A hand wagon's plywood deck, 425 × 850 mm, rests on a closed loop made from two of these pieces, 20,000 a year. Measured from the deck's centre, the loop's side rails have their axes 205 mm out and its end rails 422 mm out; a cross member joins the sides 307.5 mm towards the front, wall sockets and legs join them 280 mm towards the front and the rear, and a 22 mm handle bar leans on the middle of the front rail and may press on it with 1.3 kN. In the worst case 1,000 N stands at the middle of one side rail, between cross member and leg. The loop lives outdoors, and the maker's bender needs a centreline radius of at least two tube diameters and a straight of two diameters for its clamp.

Two identical halves need one bending program and one jig, so each piece is a J-shaped bar with two bends, and its partner is the same piece turned half a turn. The joints lie 100 mm off the centreline, so the handle never leans on a weld. That leaves 205 − 100 − 55 = 50 mm of straight at the short end, exactly two diameters for the clamp.

The tube is 25 × 1.2 in S355. With 1,000 N at the middle of a 587 mm span the moment is 147 Nm, and 147,000 / 510 mm³ gives 288 MPa. S235 would yield. The handle's 1.3 kN on the 410 mm front rail gives less, at most 133 Nm. The bends have a 55 mm radius, 2.2 diameters.

A 4 mm vent in the underside lets air out during welding and baking. It sits 340 mm from the middle, outside the loaded span. The finish is powder coat.

The part in FreeCAD (millimetres):

```python
"""Frame half."""

import FreeCAD as App
import Part
from FreeCAD import Vector

RAIL_D, RAIL_WALL = 25, 1.2
VENT_D = 4  # lets air out of the closed loop in welding and baking
RAIL_X = 205
RAIL_Y = 422
RAIL_BEND = 55
SEAM_X = 100  # the loop's butt welds lie aside from where the handle leans
RAIL_VENT = 340  # near a corner, where the rail's stress is low

bend_x = RAIL_X - RAIL_BEND
bend_y = RAIL_Y - RAIL_BEND
start = Vector(-SEAM_X, -RAIL_Y, 0)

path = Part.Wire([
    Part.makeLine(start, Vector(bend_x, -RAIL_Y, 0)),
    Part.makeCircle(RAIL_BEND, Vector(bend_x, -bend_y, 0), Vector(0, 0, 1), 270, 360),
    Part.makeLine(Vector(RAIL_X, -bend_y, 0), Vector(RAIL_X, bend_y, 0)),
    Part.makeCircle(RAIL_BEND, Vector(bend_x, bend_y, 0), Vector(0, 0, 1), 0, 90),
    Part.makeLine(Vector(bend_x, RAIL_Y, 0), Vector(SEAM_X, RAIL_Y, 0)),
])


def sweep(radius):
    profile = Part.Wire([Part.makeCircle(radius, start, Vector(1, 0, 0))])
    return path.makePipeShell([profile], True, False)


half = sweep(RAIL_D / 2).cut(sweep(RAIL_D / 2 - RAIL_WALL))

vent = Part.makeCylinder(VENT_D / 2, RAIL_D, Vector(RAIL_X, RAIL_VENT, -RAIL_D))
half = half.cut(vent)

result = half
Part.show(result)
```
